- Turning member of a small liquid valve: joins any two of three ports, and is its own seal and bearing.
- Datum: the valve housing's rear face; depths run forward.
- Seat: hard plastic cone, 10° a side, 7 mm across at depth 13.5, from depth 8.8 to 18.5, narrowing forward to a closed end. Its mouth is chamfered 0.3 mm, and a 1 mm hole at depth 17.9 vents the closed end to the outside.
- Ports: three of 1.6 mm at depth 13.5, 120° apart.
- Behind it: a steel driver, 10.5 mm across outside. It ends at depth 7.3, and a socket in it, cut to suit the plug, has its floor at 3.3.
- The plug must go into the driver one way only, and follow its seat freely.
- Axial push 30 N from a spring, through the driver. Torque 0.1 N·m in use, 0.28 at a stall.
- Liquid up to 6.8 bar: water, buffers, dilute acids and alkalis. It runs without lubricant and should take up its own wear.
- 1,000 a year.

Running dry and sealing at once calls for PTFE, turned from rod. The cone runs from depth 10.1 to 16.8. Its projected area is about 25 mm², so 30 N press it home with 1.2 MPa, above the liquid's 0.68.

Two 2 mm holes meet inside as a V, 120° apart, with 2.2 mm of sealing land on each side. They lie 0.2 mm behind the ports. As the plug wears and sinks, the 1.6 mm ports stay almost fully open for the first 0.4 mm. The nose has 1.7 mm of room ahead, but the head meets the seat's mouth first, after about 1.4 mm. The vent ahead of the nose must stay open: liquid shut in there at 0.68 MPa would push back with about 19 N, and leave less than 0.5 MPa on the cone.

PTFE would creep under a key or a cross pin. The head is therefore 8.8 mm across with four round flutes, shut in by the driver's steel. The flutes stand at 0, 80, 180 and 280°, so only one position fits.

The cone is finished last, after fluting and drilling, with a very sharp tool. This takes off the drill's burrs, but drags a thin one into the holes' mouths. Trim that off, or it may hold the cone off its seat or come loose in the liquid.

CAD program (build123d, mm):

```python
"""Valve plug."""

from math import dist, radians, tan
from build123d import *

LEAD_IN = 0.3
EDGE_BREAK = 0.2
DRILL_POINT = 140
WEB = 12.5
SYRINGE_DEPTH = 26
PORT_PLANE = SYRINGE_DEPTH - WEB
PLUG_D = 7
PLUG_TAPER = 10
PLUG_SPAN = (3.3, 16.8)
CONE_END = 10.1
LEG_D, LEG_LAG = 2, 0.2  # the plug's passage is wider than the ports and lies behind them, so 1.2 stays open until it has sunk 0.8
STATION = 120
PLUG_HEAD_D = 8.8
PLUG_HEAD_L = 4.3
FLUTES, FLUTE_PITCH_R, FLUTE_R, LOBE_R = (0, 80, 180, 280), 4.1, 1.15, 1.1


def port(lean, offset, out=0):
    """A place on a port's axis, in the valve's coordinates, with its own z pointing outward."""
    return Pos(0, 0, PORT_PLANE) * Rot(0, 0, -lean) * Pos(offset, out, 0) * Rot(-90, 0, 0)


def broken(points):
    """An outline's corners; a corner (r, z, c) is chamfered by c."""
    out = []
    for before, corner, after in zip(points[-1:] + points, points, points[1:] + points[:1]):
        at = corner[:2]
        towards = (before[:2], after[:2]) if len(corner) > 2 else ()
        out += [tuple(a + (b - a) * corner[2] / dist(at, to) for a, b in zip(at, to)) for to in towards] or [at]
    return out


def half_section(points):
    """The sketch that a turned piece is revolved from."""
    with BuildSketch(Plane.XZ) as section:
        with BuildLine():
            Polyline(*broken(points), close=True)
        make_face()
    return section.sketch


def turned(points):
    with BuildPart() as body:
        revolve(half_section(points), Axis.Z)
    return body.part


def point_length(d, angle=DRILL_POINT):
    return d / 2 / tan(radians(angle / 2))


def plug_r(z):
    return PLUG_D / 2 - (z - PORT_PLANE) * tan(radians(PLUG_TAPER))


PLUG_NECK = PLUG_SPAN[0] + PLUG_HEAD_L
VALVE_PLUG = [(0, PLUG_SPAN[0]), (PLUG_HEAD_D / 2, PLUG_SPAN[0], EDGE_BREAK), (PLUG_HEAD_D / 2, PLUG_NECK), (plug_r(CONE_END), PLUG_NECK), (plug_r(CONE_END), CONE_END),
              (plug_r(PLUG_SPAN[1]), PLUG_SPAN[1], LEAD_IN), (0, PLUG_SPAN[1])]
PLUG_LEGS, LEG_PAST = (180, 180 + STATION), 0.6


def leg(lean, out=0):
    """A place on one leg of the plug's V passage."""
    return Pos(0, 0, -LEG_LAG) * port(lean, 0, out)


def fluted(grow=0.0):
    """The section of the plug's head, grown all round."""
    with BuildSketch() as section:
        Circle(PLUG_HEAD_D / 2 + grow)
        for angle in FLUTES:
            with PolarLocations(FLUTE_PITCH_R, 1, angle):
                Circle(FLUTE_R - grow, mode=Mode.SUBTRACT)
        fillet(section.vertices(), LOBE_R + grow)
    return section.sketch


with BuildPart() as plug:
    revolve(half_section(VALVE_PLUG), Axis.Z)
    with Locations(*[leg(lean, PLUG_D) for lean in PLUG_LEGS]):
        add(turned([(0, 0), (LEG_D / 2, 0), (LEG_D / 2, -PLUG_D - LEG_PAST), (0, -PLUG_D - LEG_PAST - point_length(LEG_D, 118))]), mode=Mode.SUBTRACT)
    with BuildSketch(Plane.XY.offset(PLUG_SPAN[0])):
        Circle(PLUG_HEAD_D)
        add(fluted(), mode=Mode.SUBTRACT)
    extrude(amount=PLUG_HEAD_L, mode=Mode.SUBTRACT)

result = plug.part
```
